When a cabinet door reaches 105 degrees, a slider meets the end of a slot in the rail below and stops it. A flat link joins slider and door. Heights count from the rail's top face.

- **Rail:** 304 tube with a 2 mm wall. The slot is 8.4 mm wide and has a 13 mm round opening at one end, beyond the working travel.
- **Link:** 1.9 mm thick with an 8.2 mm hole; its underside runs at 3.3 mm.
- **Door:** its underside passes at 6.2 mm.
- **Fitting:** slider and link are joined first, then dropped in through the round opening. In use the slider can neither lift out nor fall through.
- **Load:** the link pulls with 480 N at the stop.
- **Motion:** it slides at every opening, without upkeep.
- **Quantity:** 1,200 a year.

Brass slides on stainless steel without seizing, takes silver solder and turns quickly, so the slider is turned from C360 bar in one chucking.

It holds the rail's wall between two rims. The foot, 12 mm in diameter, passes the 13 mm opening but not the 8.4 mm slot. The collar above is 14 mm and passes neither, so the slider cannot drop into the tube. The neck between them is 8 mm in diameter and 2.4 mm long, which gives the 2 mm wall 0.4 mm of play.

The collar is 3.3 mm high and carries the link at its level. Above it, an 8 mm pin fills the link's hole for 1.9 mm and ends flush with its top, 1 mm below the door.

At the stop the link pulls 4.25 mm above the rail while the wall holds 1 mm below its top. That tilts the slider with 480 N x 5.25 mm = 2.5 N·m, which foot and collar resist. On the neck's 50 mm³ it is about 50 MPa; the brazed joint is to be tested.

CAD program (CadQuery, mm):

```python
"""Stay slider."""

import cadquery as cq

STAY_T = 1.9
STAY_Z = 3.3
STAY_PIN = 8
STAY_COLLAR = 14
STAY_FOOT = (12, 1.5)
STAY_NECK = 2.4

foot = (
    cq.Workplane("XY", origin=(0, 0, -STAY_NECK - STAY_FOOT[1]))
    .circle(STAY_FOOT[0] / 2)
    .extrude(STAY_FOOT[1])
)
pin = (
    cq.Workplane("XY", origin=(0, 0, -STAY_NECK))
    .circle(STAY_PIN / 2)
    .extrude(STAY_NECK + STAY_Z + STAY_T)
)
collar = cq.Workplane("XY").circle(STAY_COLLAR / 2).extrude(STAY_Z)

result = foot.union(pin).union(collar)
```
